A robot's shoulder drive ends in a bearing that carries the arm's second side plate. This housing joins that bearing to the motor and covers brake and encoder. Distances run from the motor's end shield.

- Shield: Ø70, with a spigot Ø56 x 1.2.
- Inside: brake Ø46 x 13, then the encoder's reader, Ø46, up to 18, and its ring, Ø30, from 18 to 19. The ring turns on a Ø33 collar, which ends at the bearing.
- Ball bearing 30 x 42 x 7, from 20 to 27. A 1 mm plate at 27 keeps its outer ring in.
- Eight M3 screws on a 62 mm circle run through from that plate.
- A 4 mm harness, whose plugs need 5 x 12.4 mm, comes in at one side below 17.5 and leaves through the end at radius 31.2, midway between two screws. A slit rubber grommet, 8.5 long, fills its way out and keeps it off the metal.
- Motor, brake and encoder leads leave on the opposite side, also below 17.5, through a gap 8 mm wide.
- The Ø70 motor must pass wherever this housing passes.
- Load: up to 90 N of arm weight, and the screws' clamping.
- One per robot, 100 robots a year.

The bearing must line up with the motor, so this is a turned 6061 cup. Its 56.04 bore centres on the shield's spigot, and the bearing seat of 42.02, which opens to the other end, is turned true to that bore.

The outside is Ø70.96, so any opening that takes this housing also lets the Ø70 motor through. The cup is 27 long. Its roof is at 18.5, and a 1.5 mm lip with a 38 mm hole stops the bearing's outer ring while the encoder ring shows through to its reader.

The harness sets the rest. An oval slot of 5 x 12.4 runs the full length at radius 31.2, with about 4 mm of metal to the nearest screw holes. A side window of the same width opens into it, so that the plugs can be led in from the side and out at the end. A second window opposite, 8 mm wide, serves the motor's leads. Both stop at 17.5, which leaves the end of the cup closed around the bearing.

The model, in CadQuery:

```python
"""Shoulder idler housing. z runs along the joint from midway between the arm's side plates: the end shield's face is at z = 23, and the harness side is +x."""

import cadquery as cq

CLEAR = {2.5: 2.9, 3: 3.4, 4: 4.5, 5: 5.5, 6: 6.6}
SLIP, SNUG = 0.04, 0.02  # play of pilots and bonded seats; of gear seats, ground pins, and bearing rings that slide on
BREAK = 0.3
TURRET_W = 81
BRAKE_Z = 23
IDLER_BEARING_OD = 42  # 6806-2RS
IDLER_ROOF, IDLER_STEP, IDLER_END, IDLER_OVER, SLOT_W = 41.5, 43, 50, 1, 8  # IDLER_OVER: wider than the motor, which so passes the wall freely
HARNESS_SLOT = (5, 12.4)
HARNESS_SLOT_IN = 3.8
STACK_SCREWS = 8

OD, PCD, STATOR = 70, 62, 56  # strain wave size 20: J2

# Where the side windows end: on this size level with the outside of the turret,
# the 81 mm wide body round the drive, which is 17.5 from the shield.
WINDOW_TOP = TURRET_W / 2

r, bore, seat = (OD + IDLER_OVER - SLIP) / 2, (STATOR + SLIP) / 2, (IDLER_BEARING_OD + SNUG) / 2
slot_r = OD / 2 - HARNESS_SLOT_IN

# the turned piece, from (radius, z) corners
housing = (
    cq.Workplane("XZ")
    .polyline([
        (bore, BRAKE_Z), (r, BRAKE_Z), (r, IDLER_END), (seat, IDLER_END),
        (seat, IDLER_STEP), (seat - 2, IDLER_STEP), (seat - 2, IDLER_ROOF), (bore, IDLER_ROOF),
    ])
    .close()
    .revolve(360, (0, 0, 0), (0, 1, 0))
)

# broken edges: bearing lip, end face and mouth of the bore; a larger lead-in outside
housing = housing.edges(cq.selectors.RadiusNthSelector(0)).chamfer(BREAK)
housing = housing.faces(">Z").edges().chamfer(BREAK)
housing = housing.faces("<Z").edges(cq.selectors.RadiusNthSelector(0)).chamfer(BREAK)
housing = housing.faces("<Z").edges(cq.selectors.RadiusNthSelector(-1)).chamfer(1)

# stack screws and harness slot, right through
housing = (
    housing
    .copyWorkplane(cq.Workplane("XY", origin=(0, 0, IDLER_END)))
    .polarArray(PCD / 2, 180 / STACK_SCREWS, 360, STACK_SCREWS)
    .hole(CLEAR[3])
    .copyWorkplane(cq.Workplane("XY", origin=(0, 0, IDLER_END)))
    .pushPoints([(slot_r, 0)])
    .slot2D(HARNESS_SLOT[1], HARNESS_SLOT[0], 90)
    .cutBlind(BRAKE_Z - IDLER_END)
)

for side, width in ((1, HARNESS_SLOT[1]), (-1, SLOT_W)):  # the harness; the leads of motor, brake and encoders
    window = (
        cq.Workplane("XY", origin=(side * OD / 2, 0, BRAKE_Z))
        .box(OD / 2, width, WINDOW_TOP - BRAKE_Z, centered=(True, True, False))
    )
    housing = housing.cut(window)

result = housing
```
